An electrical box of about 12 kg hangs on a machine's rear door by four M6 screws, and its back must stand 3 mm off the door. Design the piece that keeps this distance at each screw.

The screw comes from inside the box, through a 6.6 mm hole, into a clinch nut that sits flush in an 8.7 mm hole in the door. Both sheets are 2 mm thick and may not be dished when the screw is tightened. The box's nearest edge is 20 mm from the screw's axis, and the piece should not show. It must not get lost when the box is taken off. The door is opened and shut daily. 160 a year.

A plain disc is enough: 24 mm across, 3 mm thick, with a 6.6 mm hole, laser cut from S235 plate of just that thickness. Nothing needs machining, as the plate itself sets the gap.

The diameter follows from the sheets. The disc has to bear on the door outside the 8.7 mm hole of the clinch nut, where about 390 mm² remain. An M6 screw at some 8 kN then presses with 20 MPa, and neither sheet dishes. The disc's edge stays 8 mm inside the box's edge, out of sight.

It is welded to the back of the box and painted with it, so it stays in place when the box comes off.

The part in CadQuery (millimetres):

```python
"""Box spacer."""

import cadquery as cq

BOX_GAP = 3

result = cq.Workplane("XY").circle(24 / 2).circle(6.6 / 2).extrude(BOX_GAP)
```
